A belt tensioner's arm pivots on an M10 × 30 bolt beside a beam, and needs something solid to be bolted to. The beam is a steel tube 30 mm wide, 80 mm high, with 2 mm walls; the pivot lies 22 mm below its centre line, 18 mm from its lower edge. The arm is 8 mm thick, and its inner face must run 18 mm from the beam's middle plane, so that it clears the beam's side. On the other side a flywheel turns 25 mm from that plane. Belt and jack screw together load the pivot with about 1.4 kN across its axis, and the bolt must also clamp the arm once it is set. One per machine, 20,000 a year.

A nut on one 2 mm wall would let that wall flex under 1.4 kN acting outside the beam. I pass a solid bar through both walls instead and weld it at each, so the tilting load becomes a push on one wall and a pull on the other.

It is 22 mm round S235, sawn 36 mm long and tapped M10 right through. That length puts each end 18 mm from the middle plane: the arm bears on a flat face 3 mm clear of the beam, and the far end stays at least 7 mm from the flywheel. It is also the same both ways round, so it can't be welded in backwards. The bolt has 22 mm of thread left after the arm, more than twice its diameter. The 11 mm radius leaves 7 mm of beam below it.

The part in FreeCAD (millimetres):

```python
"""Idler boss. z runs along the pivot's axis from the face that the arm bears on; the beam's middle plane is at z = 18."""

import FreeCAD as App
import Part
from FreeCAD import Vector

BEAM = (30, 80, 2, 4)
BEAM_Y = BEAM[0] / 2
IDLER_BOSS = 22
IDLER_ARM_Y = BEAM_Y + 3
IDLER_BOSS_TAP = 10

length = 2 * IDLER_ARM_Y

boss = Part.makeCylinder(IDLER_BOSS / 2, length)
tap = Part.makeCylinder(IDLER_BOSS_TAP / 2, length + 2, Vector(0, 0, -1))

result = boss.cut(tap)
Part.show(result)
```
